- Carries a toy robot's drive wheel and turns with it.
- Positions in mm from the wheel's middle plane, outward positive.
- Inner bearing: blind plastic hole, 2.7 in diameter at its floor, mouth at −8.45, floor at −14.95.
- Wheel: plastic hub from −8.15 to 7.35, its bore 2.46 between −2.5 and 2.5 and slightly wider beyond, then a recess 8 wide out to 8.15. The wheel must always end up at the same depth.
- Outer bearing: a 2.7 hole in a plate from 8.5 to 10.1.
- Gear: plastic, 2.45 bore, from 10.35 to 13.45; nothing may stick out beyond it.
- Torque from gear to wheel 0.024 N m, 0.09 when blocked. Weight on the wheel up to 5 N, at 172 rpm.
- 200,000 pieces a year for 100,000 robots.

Both bores call for a 2.5 mm axle: a press fit in wheel and gear, running clearance in the bearings. The blocked torque gives 90 × 16/(π × 2.5³) = 29 MPa, so stiffness and price matter more than strength.

I use C45 wire, cut to about 29.2 mm and cold-headed to 28 mm; the collar takes up the other 0.8 × (4²/2.5² − 1) = 1.2 mm. Heading upsets the collar from the wire itself, where turning would start from thicker bar and cut most of it away at 200,000 a year.

The collar is 4 mm across and 0.8 mm thick, from 7.35 to 8.15 mm. The wheel is pressed up to it, which sets its depth, and the collar disappears in the hub's recess, 0.35 mm short of the plate. The inner end stops 0.4 mm before the blind hole's floor; the outer end is flush with the gear. Both ends are pointed by 0.3 mm to enter the plastic. Knurls are rolled on under wheel and gear to carry the torque.

The part in FreeCAD (millimetres):

```python
"""Wheel axle. Z runs outward from its inner end, which lies at -14.55 from the wheel's middle plane."""

import FreeCAD as App
import Part
from FreeCAD import Vector

PIN_EDGE = 0.3
TYRE_HALF = 8
GEAR_W = 10.35
WHEEL_GEAR_FACE = 3.1
AXLE_D = 2.5
AXLE_L = 28
AXLE_COLLAR = (4, 0.8)


def pin_profile(d, length, collar=None, collar_end=0):
    """The half section (radius, length) of a wire with pointed ends; a collar (diameter, thickness) that is upset on it ends at collar_end."""
    r = d / 2
    step = [(r, collar_end - collar[1]), (collar[0] / 2, collar_end - collar[1]), (collar[0] / 2, collar_end), (r, collar_end)] if collar else []
    return [(0, 0), (r - PIN_EDGE, 0), (r, PIN_EDGE), *step, (r, length - PIN_EDGE), (r - PIN_EDGE, length), (0, length)]


AXLE_END = GEAR_W + WHEEL_GEAR_FACE
HUB_END = TYRE_HALF + 0.15
AXLE = pin_profile(AXLE_D, AXLE_L, AXLE_COLLAR, AXLE_L - AXLE_END + HUB_END)

# The knurls that hold wheel and gear are rolled on and not drawn
points = [Vector(r, 0, z) for r, z in AXLE]
profile = Part.Face(Part.makePolygon(points + points[:1]))
pin = profile.revolve(Vector(0, 0, 0), Vector(0, 0, 1), 360)

result = pin
Part.show(result)
```
